We need the upper cover for the last link of a finger in a powered exercise glove, 60,000 a year. Measure from the centre of the end joint, with y toward the fingertip.

The finger is 19 mm thick and ends at y = 26. The joint bends 0 to 70 degrees, and about 55 in a normal grasp, where the cover should meet the sleeve behind it along the back. A sleeve tab 10 mm wide is stitched over the cover's first 7 mm and pulls with up to 16 N. The sleeve's palm edge leans 39.5 degrees from square, on a plane through the joint.

A rigid holder sits on top, pinned by a 2.8 mm stud at y = 12.25. Below, a separate pocket 2 mm thick lies flat, 7.9 mm under the axis, and rolls up round the tip on a 12.35 mm inner radius. The cover is worn on bare skin.

The cover must hold the holder and the tab, yet fold with the finger. I cut it from 2 mm neoprene faced with jersey, which is soft on the skin and holds stitches. It is die cut flat and rolled to 9.5 mm radius.

It reaches 150 degrees down each side from the top, so the flat blank is about 55 mm wide, taken at the 10.5 mm radius of its mid-thickness, and its edges land on the pocket. The front runs to y = 28, which covers the pocket's 2 mm thickness, and its lower corners follow the pocket's roll.

Behind, the upper edge leans 27.5 degrees, half of the 55 degree grasp, so it meets the sleeve there. On the palm side it is cut back to 39.5 degrees. With the sleeve cut alike, the inner edges only meet past 75 degrees. But the die cuts square through the 2 mm cloth, so the outer edges touch at about 67 degrees, short of the joint's 70. At 70 they overlap by about 0.6 mm, which the soft foam takes up. A 3 mm hole passes the stud.

The model, in FreeCAD:

```python
"""Tip back."""

import math
import FreeCAD as App
import Part
from FreeCAD import Vector

CLOTH = 2                     # neoprene faced with jersey or loop pile
LAP = 0.3                     # how far a seam or a glued foot is drawn into the cloth
HOLDER_FOOT = 9
TIP_L = 12
STUD_GRIP = 1
STUD_HOLE = 3
BELLOWS = {"Long bellows": (27, 0, 11), "Short bellows": (20, 0, 9), "Shallow bellows": (13, 15, 8), "Bent bellows": (12.5, 55, 9)}
SIZES = {"finger": (9.5, 26), "little": (8.5, 19), "thumb": (11, 29)}      # radius inside the cloth; from the last joint to the tip
TIP_HUG = 150
SLIT_OPEN = 12
NOSE = 1.3                                # a pocket rolls up round the fingertip with this many of its radii


def saddle(r, hug, start, end):
    """A solid core along y, from start to end, that is open on the palm side."""
    core = Part.makeCylinder(r, end - start, Vector(0, 0, 0), Vector(0, 0, 1), 2 * hug)
    turn = App.Rotation(Vector(1, 0, 0), -90) * App.Rotation(Vector(0, 0, 1), 270 - hug)
    core.Placement = App.Placement(Vector(0, start, 0), turn)
    return core


def slit(bend):
    """What is cut off a link's near end, further back on the palm side so that the joint can close."""
    tools = []
    for more in (0, 2 * SLIT_OPEN):
        angle = math.radians(180 + (bend + more) / 2)
        normal = Vector(0, math.cos(angle), math.sin(angle))
        tools.append(Part.makeCylinder(400, 400, normal * (LAP / 2), normal))
    return tools


def stud_hole(r, gap):
    """The hole for the stud that pins the last holder to the cloth."""
    lever = r + CLOTH - LAP + HOLDER_FOOT
    top = lever - HOLDER_FOOT - STUD_GRIP + CLOTH
    return Part.makeCylinder(STUD_HOLE / 2, 2 * CLOTH, Vector(0, gap / 2 + TIP_L / 2, top), Vector(0, 0, -1))


def nose(r, length, out=0.0):
    """The room of a fingertip as seen from the side: flat under the pad, and rising in a roll to the nail."""
    front = length + out
    floor = r * math.cos(math.radians(TIP_HUG)) + LAP - out
    room = Part.makeBox(4 * r, 2 * length, 3 * r, Vector(-2 * r, front - 2 * length, floor))
    edges = [e for e in room.Edges if e.CenterOfMass.distanceToPoint(Vector(0, front, floor)) < 1e-6]
    return room.makeFillet(NOSE * r + out, edges)


def tip_back_skin(r, length, gap, bend):
    """The upper of the two flat cuts round the last link"""
    hood = saddle(r, TIP_HUG, -15, length + 15).common(nose(r, length, CLOTH))
    for tool in slit(bend) + [stud_hole(r, gap)]:
        hood = hood.cut(tool)
    return [f for f in hood.Faces if isinstance(f.Surface, Part.Cylinder) and abs(f.Surface.Radius - r) < 1e-6][0]


radius, length = SIZES["finger"]
gap, bend, _ = BELLOWS["Bent bellows"]
skin = tip_back_skin(radius, length, gap, bend)
thickness = CLOTH

result = skin.makeOffsetShape(thickness, 1e-5, fill=True)
Part.show(result)
```
